Eight round push keys on a remote's face each work a switch on the board below; that makes 1.6 million keys a year. Measured up from the top of the switch's 3.5 mm button, the shell's underside is at 1.6 mm and its outer face at 2.7 mm. The hole through it is 6.1 mm wide. The button moves 0.25 mm and needs 1.6 N. A key must not fall out or jam when pressed off centre, has to be easy to feel with a thumb, and is simply laid in the shell, face down, before the board goes in.

Since the key is only laid in place, its shape has to keep it there. A flange 7.6 mm across can't pass the 6.1 mm hole. It is 1.2 mm thick, which leaves 0.4 mm under the shell, so the key always rests on its switch and isn't clamped.

The body is 5.6 mm across near the top, with about 0.2 mm to spare all round, and stands 2 mm out of the shell. After a stroke of 0.25 mm it is still well proud. The top edge is rounded for the thumb.

A 2.4 mm hole from below leaves about 1.6 mm of plastic at the sides and on top. Such even walls don't sink and cool fast, which matters at 1.6 million pieces. The button is wider than the hole and presses on the ring round it.

Injection moulded ABS suits it, parted under the flange and without slides.

The part in build123d (millimetres):

```python
"""Small key."""

import math
from build123d import *

LEAST_DRAFT = 0.6
KEY_D = 5.6
KEY_TOP = 11.4
KEY_BRIM = 1
KEY_FLANGE = 1.2
PAD_BOARD_TOP = -2.3
TACT_HEIGHT = 9
UP = (Align.CENTER, Align.CENTER, Align.MIN)


def slope(degrees):
    return math.tan(math.radians(degrees))


def peg(d, root, tip, at=(0, 0), draft=LEAST_DRAFT):
    """A round boss or core pin, d across at its root."""
    plane, length = Plane((*at, root), z_dir=(0, 0, math.copysign(1, tip - root))), abs(tip - root)
    return Solid.make_cone(d / 2, d / 2 - length * slope(draft), length, plane) if draft else Solid.make_cylinder(d / 2, length, plane)


KEY_Z = PAD_BOARD_TOP + TACT_HEIGHT


def round_key(d, top):
    with BuildPart() as key:
        Cylinder(d / 2 + KEY_BRIM, KEY_FLANGE, align=UP)
        with BuildSketch(Plane.XZ):
            with BuildLine():
                height = top - KEY_Z
                Polyline((0.5, height), (0, height), (0, 0), (d / 2 + height * slope(LEAST_DRAFT), 0), (d / 2, height - 1))
                Bezier((d / 2, height - 1), (d / 2, height - 0.3), (d / 3, height), (0.5, height))
            make_face()
        revolve(axis=Axis.Z)
    return key.part


with BuildPart() as key:
    add(round_key(KEY_D, KEY_TOP))
    add(peg(2.4, 0, KEY_TOP - KEY_Z - 1.6), mode=Mode.SUBTRACT)

result = key.part
```
